- Rear housing of a 400 V wall charger with radio; it keeps the supply wiring when the lid comes off. 20,000 a year.
- Sizes in mm: X from centre, Y from bottom edge, Z back from front; wall at 122.
- Lid, 201 × 305: joint at Z 65 up to Y 50, slanting to 36.5 at Y 260. M4 bosses end 3.3 behind it at (0,293), (±88,200), (±68,43). Inside them, 4 mm foam starts 2.3 behind it, to be squeezed by a third; path X/Y/radius ±58/27.6/14, ±60/68/14, ±81.5/86/16, ±84/165/300, ±70/250/80, ±48/283/30.
- Wall plate from Z 111: outline X/Y/radius ±65.5/30/4, ±73.3/47/25, ±74.6/62/2, ±70.8/62/1, ±71/165/400, ±64/225/3, with a 48 × 69 opening at (0,94); tongue 86 × 2.5, Y 229–237; M4 threads (±48,43), their screws on 9 mm sealing washers.
- Supply plug: screws (±39,52), seat Z 77.6.
- Supply cable, 14–18: M25 gland below (33 hexagon) and clamp bar, screws 28 apart, against 100 N; or 32 grommet behind. Data: second gland.
- 400 N forward at Y 197. IP65, IK10, −25 to +50 °C.

The base is injection moulded in flame-retardant polycarbonate. That needs no earthing and lets radio through, and 20,000 a year pay for the mould. Its inside leaves to the front; slides form the gland holes and hanger pocket. Walls are mostly 2.8 mm.

- **Seal:** an inner wall follows the foam and ends 5 mm behind the joint. That leaves 2.7 mm for 4 mm of foam: 1.3 / 4 = 33%. The bolt bosses stand outside it, so the bolts need no seals.
- **Hanger:** the lip behind the plate's tongue is 88 wide, 8 high and 2.6 thick. Loaded at its lower edge, it takes 400 × 154 / 186 = 331 N and bends to 331 × 8 / (88 × 2.6² / 6) = 27 MPa.
- **Glands:** the 25.4 mm holes lie 46 apart, so two hexagons, 38 across corners, can turn. Seats in the back wall keep the locknuts from turning.
- **Cable:** a 120° V holds any 14 to 18 mm cable within 1.5 mm of the gland's axis.

The part in build123d (millimetres):

```python
"""Base."""

import math
from functools import cache
from build123d import *

HALF_W, HALF_H, DEPTH = 100.5, 152.5, 122
QUARTER = [(0, HALF_H), (22, 152), (42, 148), (60, 138), (74.5, 122.5), (85.5, 100.5), (93.5, 73), (98.5, 38), (HALF_W, 0)]
RIM = QUARTER + [(x, -y) for x, y in QUARTER[-2::-1]]  # top to bottom
SEAM_LOW, SEAM_HIGH = (50, 65), (260, 36.5)  # (Y, Z) where the slanting seam turns upright
SLANT = (SEAM_LOW[1] - SEAM_HIGH[1]) / (SEAM_HIGH[0] - SEAM_LOW[0])
WALL = 2.8
DRAFT = 0.6
TAPER = math.tan(math.radians(DRAFT))
CORNER = 1.4
ROOT = 0.7
LEAN = 0.06
FULL_AT = 53
CENTRE = 153.5
EDGE_D = 19
FLANGE_BACK = 2.3
BASE_RIM = 2.8
BOLTS = [(0, 293), (88, 200), (-88, 200), (68, 43), (-68, 43)]
BOLT_BORES = [7, 10.5, 10.5, 40, 40]  # how deep each boss is cored
BOLT_STOP = 3.3
BOSS_D = 9
SEAL_Y = 27.6
SEAL = [(58, SEAL_Y, 14), (60, 68, 14), (81.5, 86, 16), (84, 165, 300), (70, 250, 80), (48, 283, 30)]
TONGUE = 1.1
GASKET_T = 4
SQUEEZE = 1.3
TRUNK = [(0, 260.5), (19, 260.5), (36, 259.5), (50, 255.5), (61, 246.5), (69.5, 230), (74.5, 206), (77.3, 178), (78.2, 148),
         (78.2, 115), (78.2, 82), (77.5, 54), (71.5, 33), (59, 19), (42, 11), (22, 7.5), (0, 7)]
SECTIONS = [(33, 48, 0, 0), (39.5, 55.5, 0.006, 0.012), (45, 62, 0.03, 0.07), (47.4, 66.5, 0.125, 0.26), (49.3, 68.5, 0.27, 0.52),
            (53, 70.5, 0.46, 0.74), (59.5, 75, 0.65, 0.84), (68, 81.5, 0.81, 0.875), (78.5, 89.5, 0.915, 0.9),
            (91.5, 99.5, 0.955, 0.93), (106.5, 110.5, 0.978, 0.965), (DEPTH, DEPTH, 1, 1)]
SADDLE = [1, 1, 0.95, 0.8, 0.55, 0.3, 0.1] + [0] * 10  # how far each point follows the top
FOOT = [0] * 10 + [0.15, 0.5, 0.85, 1, 1, 1, 1]  # and how far it runs straight back
BACK, PANEL, SKIRT = 111, 116.5, 2.6
BEVEL_Y, BEVEL = 222, 4
SWELLS, SWELL_D = [(55, 232), (-55, 232)], 12  # where the inner rim ends
NEST_STEP, NEST_TOP = 65.5, 229
NEST = [(72, 60, 1), (72.3, 165, 400), (64.6, NEST_TOP, 2)]
HANGER_W, HANGER_TOP = 86, 237
BAY, APRON, BAY_FRONT = [(54, -5, 1), (45, SEAL_Y - 1.4, 3)], 70.6, 72.6
ENTRY_X, ENTRY_Z, ENTRY_D, NUT_FLATS = 23, 93, 25.4, 32  # for M25 x 1.5 glands, EN 62444: a 33 hexagon turns, the back wall holds the locknut
REAR_Y = 84.5
REAR_D = 32
GRIP_Y = 64
GRIP_Z = 90.5
GRIP_SPAN = 28
VEE_Z = 102
VEE = 120
FENCE, FENCE_Z, CLEATS = [(-14, 58), (-52, 100), (-52, 175)], 82, [(-59, 115), (-59, 165)]  # keep data cables from the mains
PLATE_SCREWS = [(48, 43), (-48, 43)]
RIB = 1.5
PLATE_TOP = 225
BOARD_Z = 12
BOARD_T = 1.6
POWER_T = 2
STANDOFF = 20
POWER_Z = BOARD_Z + BOARD_T + STANDOFF
SUPPLY_H = 22
DOCK_SCREWS = [(39, 52), (-39, 52)]
DOCK_H = 19
DOCK_PLAY = 1
DOCK_Z = POWER_Z + POWER_T + SUPPLY_H + DOCK_PLAY + DOCK_H


def seam(y):
    """Depth of the lid's joint at height y."""
    return SEAM_LOW[1] - SLANT * (min(max(y, SEAM_LOW[0]), SEAM_HIGH[0]) - SEAM_LOW[0])


def across(*profile):
    """A (Y, Z) profile, drawn out right across the charger."""
    with BuildPart() as prism:
        with BuildSketch(Plane.YZ):
            Polygon(*profile, align=None)
        extrude(amount=160, both=True)
    return prism.part


def behind(offset):
    """All that lies more than offset behind the seam."""
    return across(*[(y, seam(y) + offset) for y in (-60, SEAM_LOW[0], SEAM_HIGH[0], 360)], (360, 200), (-60, 200))


def outline(corners, grow=0):
    """A symmetric face from its right half, (X, Y, radius) from the bottom up."""
    corners = corners + [(-x, y, r) for x, y, r in corners[::-1] if x]
    with BuildSketch() as face:
        with BuildLine():
            FilletPolyline(*[c[:2] for c in corners], radius=[c[2] for c in corners], close=True)
        make_face()
        if grow:
            offset(amount=grow)
    return face.face()


def drafted(face, wide, narrow, angle=DRAFT):
    """A face drawn out from depth wide, where it is true to size, to depth narrow."""
    face = face.face()
    solid = Solid.extrude_taper(face if face.normal_at().Z > 0 else -face, (0, 0, abs(narrow - wide)), angle)
    return Pos(0, 0, wide) * (solid if narrow > wide else solid.mirror(Plane.XY))


def post(d, wide, narrow, angle=DRAFT):
    """A drafted boss or core pin on the Z axis."""
    h = abs(narrow - wide)
    return Solid.make_cone(d / 2, d / 2 - h * math.tan(math.radians(angle)), h, Plane((0, 0, wide), z_dir=(0, 0, narrow - wide)))


def rounded(solid, z, radius):
    """A solid with its edges at depth z rounded."""
    return solid.fillet(radius, solid.edges().filter_by_position(Axis.Z, z - 0.01, z + 0.01))


def roots(z):
    """Where walls and bosses stand on the faces at depth z of the piece being built."""
    level = faces().filter_by(Plane.XY).filter_by_position(Axis.Z, z - 0.01, z + 0.01)
    return ShapeList(edge for face in level for wire in face.inner_wires() for edge in wire.edges())


def nearest(*points):
    """The edge next to each point, of the piece being built; a fillet runs on along its tangent neighbours."""
    return [edges().sort_by_distance(point)[0] for point in points]


def loop(half):
    """A smooth closed curve through the points of its right half."""
    points = half + [Vector(-p.X, p.Y, p.Z) for p in half[-2:0:-1]]
    return Wire([Edge.make_spline(points, periodic=True, parameters=list(range(len(points) + 1)))])


def oval(inset, z):
    """The lid's outline at depth z, inset from its leaning side."""
    inset += LEAN * (FULL_AT - z)
    return loop([Vector(x * (1 - inset / HALF_W), CENTRE + y * (1 - inset / HALF_H), z) for x, y in RIM])


def side(inset):
    """All that lies within the lid's leaning side, less an inset."""
    return Solid.make_loft([oval(inset, EDGE_D), oval(inset, APRON + 5)])


def band(half):
    """A wall along the seal's path that thickens toward the back."""
    front, back = SEAM_HIGH[1] - 0.5, DEPTH
    return drafted(outline(SEAL, half + TAPER * (back - front)), back, front) - drafted(outline(SEAL, -half), front, back)


def section(t):
    """Half of the base's outline, t sections back from the first; the sections steer a quadratic spline."""
    k = min(max(round(t), 1), len(SECTIONS) - 2)
    u = t - k + 0.5
    weights = (0.5 - u, 0.5 + u, 0) if u < 0 else (0, 1.5 - u, u - 0.5) if u > 1 else ((1 - u) ** 2 / 2, 0.5 + u - u * u, u * u / 2)
    top, mid, at_top, at_side = (sum(w * v for w, v in zip(weights, column)) for column in zip(*SECTIONS[k - 1:k + 2]))
    straight, tilt = (mid - SECTIONS[0][1]) / (DEPTH - SECTIONS[0][1]), (top - mid) / (HALF_H - at_top * (2 * HALF_H - TRUNK[0][1]))
    points = []
    for (x, y), end, saddle, foot in zip(RIM, TRUNK, SADDLE, FOOT):
        start = Vector(x, y + HALF_H)
        p = start + (Vector(end) - start) * (at_top * saddle + straight * foot + at_side * (1 - saddle - foot))
        points.append(p + Vector(0, 0, mid + tilt * (p.Y - HALF_H)))
    return points


@cache
def hull(wall):
    """The base's body from the rim over the shoulder and saddle to the wall, less a wall."""
    rings = []
    for t in [k / 3 for k in range(3 * len(SECTIONS) - 2)]:
        here, on = section(t), section(t + 0.01)
        ring = loop(here).edge()
        inward = [ring.tangent_at(p).cross(q - p).normalized() for p, q in zip(here, on)]
        points = [p + n * wall for p, n in zip(here, inward)]
        flat = t in (0, len(SECTIONS) - 1)
        rings.append(loop([p.project_to_plane(Plane(Face(loop(here)))) for p in points] if flat else points))
    return Solid.make_loft(rings)


def trunk(inset, z, grow=DRAFT):
    """The outline at the wall, inset and drawn out backward from depth z."""
    middle, high = (TRUNK[0][1] + TRUNK[-1][1]) / 2, (TRUNK[0][1] - TRUNK[-1][1]) / 2
    rings = [(inset + (DEPTH - depth) * math.tan(math.radians(grow)), depth) for depth in (z, DEPTH + 1)]
    return Solid.make_loft([loop([Vector(x * (1 - i / TRUNK[8][0]), middle + (y - middle) * (1 - i / high), depth) for x, y in TRUNK]) for i, depth in rings])


def room(wall, tongue=None):
    """The inside of the base, a wall away from its outside, the plate's nest, the hanger pocket and the cable bay."""
    with BuildPart() as inside:
        add(hull(wall))
        if tongue:
            add(tongue, mode=Mode.SUBTRACT)
            fillet(inside.edges(Select.NEW), ROOT)
        add(across((-20, DEPTH - wall), (BEVEL_Y - 8, DEPTH - wall), (BEVEL_Y, PANEL - wall), (320, PANEL - wall), (320, 130), (-20, 130)), mode=Mode.SUBTRACT)
        for corners in (NEST, [(90, -10, 1), (90, NEST_STEP, 1)], [(HANGER_W / 2 + 1, NEST_TOP - 9, 1), (HANGER_W / 2 + 1, HANGER_TOP + 1, 1)]):
            add(drafted(outline(corners, 0.7 * wall), DEPTH, BACK - wall), mode=Mode.SUBTRACT)
        add(drafted(outline([(x + wall, y + wall / 2, r) for x, y, r in BAY]), DEPTH, max(APRON, BAY_FRONT - wall)), mode=Mode.SUBTRACT)
    return inside.part


def hanger():
    """The pocket in front of the top panel's lower edge, which takes the wall plate's tongue."""
    with BuildPart() as pocket:
        with BuildSketch(Plane.XZ.offset(1 - NEST_TOP)):
            with Locations((0, BACK + 1.45)):
                Rectangle(HANGER_W + 2, 2.9)
        extrude(amount=NEST_TOP - HANGER_TOP - 1, taper=DRAFT)
    return pocket.part


def bay_front():
    """The gap between apron and lid, through which the corners drain."""
    return drafted(outline([(x, y - 0.6, r) for x, y, r in BAY]), SEAM_LOW[1], APRON, 3)


def entry(x):
    """On the floor of the base at a cable entry, Z pointing out."""
    return Pos(x, BAY[1][1] + TAPER * (ENTRY_Z - BAY_FRONT), ENTRY_Z) * Rot(90 - DRAFT, 0, 0)


def saddle():
    """The V under the cord grip."""
    with BuildPart() as rib:
        add(drafted(Face.make_rect(GRIP_SPAN, 2.4), BACK - 1, GRIP_Z))
        with BuildSketch(Plane.XZ):
            rise = GRIP_SPAN / math.tan(math.radians(VEE / 2))
            Polygon((0, VEE_Z), (-GRIP_SPAN, VEE_Z - rise), (GRIP_SPAN, VEE_Z - rise), align=None)
        extrude(amount=2, both=True, mode=Mode.SUBTRACT)
    return rib.part


floor, haunches = BACK - WALL, [(s * TRUNK[12][0], TRUNK[12][1]) for s in (1, -1)]
with BuildPart() as hollow:
    add(room(WALL, band(TONGUE) & behind(FLANGE_BACK + GASKET_T - SQUEEZE)))
    fillet(nearest((10, TRUNK[0][1], PANEL - WALL), (0, HANGER_TOP, PANEL - WALL), (0, SEAL_Y + 2, floor), (61, 50, floor), (-61, 50, floor)), ROOT)
    fillet(nearest(*[(x, y, floor) for x, y in haunches]), CORNER)
with BuildPart() as inner:
    for x, y in BOLTS:
        with Locations((x, y)):
            add(post(BOSS_D + 2 * TAPER * (BACK - seam(y) - BOLT_STOP), BACK, seam(y) + BOLT_STOP))
    with BuildSketch(mode=Mode.PRIVATE) as fence:
        with BuildLine():
            FilletPolyline(FENCE, radius=20)
            offset(amount=0.95)
        make_face()
        with Locations(*CLEATS):
            SlotOverall(10, 1.9, rotation=90)
    add([drafted(face, BACK - 1, FENCE_Z) for face in fence.faces()])
    add(room(WALL / 2), mode=Mode.INTERSECT)
with BuildPart() as base:
    add(hull(0) & behind(BASE_RIM))
    add([hollow.part, bay_front()], mode=Mode.SUBTRACT)
    add(inner.part)
    fillet(base.edges(Select.NEW).filter_by_position(Axis.Y, BOLTS[1][1] - BOSS_D, 2 * HALF_H), ROOT)  # the bosses on the shoulder
    add(drafted(outline(BAY, TAPER * (DEPTH + 1 - BAY_FRONT)), DEPTH + 1, BAY_FRONT), mode=Mode.SUBTRACT)  # cable bay
    add(drafted(outline(BAY), BAY_FRONT + 0.1, APRON - 1.5) - side(8.5), mode=Mode.SUBTRACT)
    # nest for the wall plate, and the panel above it inside its double rim
    add(rounded(drafted(outline(NEST), DEPTH, BACK), BACK, ROOT), mode=Mode.SUBTRACT)
    cheeks = drafted(outline([(BAY[0][0] + SKIRT, BAY[0][1], 1), (BAY[1][0] + SKIRT + 1, SEAL_Y - 5, 1)]), BACK, DEPTH + 2)
    add((trunk(SKIRT, BACK) & across((0, 100), (NEST_STEP, 100), (NEST_STEP + 0.3, 130), (0, 130))) - cheeks, mode=Mode.SUBTRACT)
    fillet(nearest(*[(x, y, BACK) for x, y in haunches]), ROOT)
    upper = across((PLATE_TOP, 100), (320, 100), (320, 130), (PLATE_TOP - 0.3, 130))
    swells = [Pos(place) * post(SWELL_D + 3, BACK, DEPTH + 2) for place in SWELLS]
    add([(trunk(SKIRT, PANEL) - trunk(6.2, BACK, -DRAFT) - swells) & upper, trunk(7.8, PANEL) & upper], mode=Mode.SUBTRACT)
    with Locations(*SWELLS):
        add(post(SWELL_D, DEPTH + 1, PANEL), mode=Mode.SUBTRACT)
    add([across((BEVEL_Y, DEPTH), (TRUNK[0][1] + 10, DEPTH - 1.25 * BEVEL), (320, 130), (BEVEL_Y, 130)), hanger()], mode=Mode.SUBTRACT)
    with BuildSketch(Plane.XY.offset(BAY_FRONT)):  # ribs on the apron and round its notch, low enough for a gland to turn
        for x, low in ((17.5, 9.5), (36, 12.5)):
            with Locations((x, low), (-x, low)):
                Rectangle(RIB, SEAL_Y - low, align=(Align.CENTER, Align.MIN))
        add(outline([(3.7, 9, 0.3), (3.7, 16, 3.6)]))
    extrude(amount=0.8, dir=(0, 0, 1))
    with BuildSketch(Plane.XY.offset(APRON)):  # drain notch
        with Locations((0, 4)):
            SlotOverall(22, 5.5, rotation=90)
    extrude(amount=WALL + 1, mode=Mode.SUBTRACT)
    for (x, y), deep in zip(BOLTS, BOLT_BORES):
        with Locations((x, y, seam(y) + BOLT_STOP)):
            add(post(5, 0, deep), mode=Mode.SUBTRACT)
    with Locations((ENTRY_X, GRIP_Y)):
        add(saddle())
        with GridLocations(GRIP_SPAN, 0, 2, 1):
            add(post(7.8, BACK - 1, GRIP_Z))
            add(post(2.95, GRIP_Z, BACK - WALL), mode=Mode.SUBTRACT)
    with Locations(*DOCK_SCREWS):
        add(post(8, BACK - 1, DOCK_Z))
        add(post(2.95, DOCK_Z, BACK - 2 * WALL), mode=Mode.SUBTRACT)
    fillet(roots(floor), ROOT)
    with Locations((0, SEAL_Y + 2, floor - ROOT)), GridLocations(2 * ENTRY_X, 0, 2, 1):  # seats for a flat of each locknut
        Box(22, 12, ENTRY_Z + NUT_FLATS / 2 + 0.1 - floor + ROOT, align=(Align.CENTER, Align.MIN, Align.MIN), mode=Mode.SUBTRACT)
    with BuildSketch(Plane.XY.offset(BACK)):
        with Locations((0, REAR_Y)):
            Circle(REAR_D / 2)
        with Locations(*PLATE_SCREWS):
            Circle(4.5 / 2)
    extrude(amount=-WALL, mode=Mode.SUBTRACT)
    with Locations(entry(ENTRY_X), entry(-ENTRY_X)):
        Cylinder(ENTRY_D / 2, 7, mode=Mode.SUBTRACT)

result = base.part
```
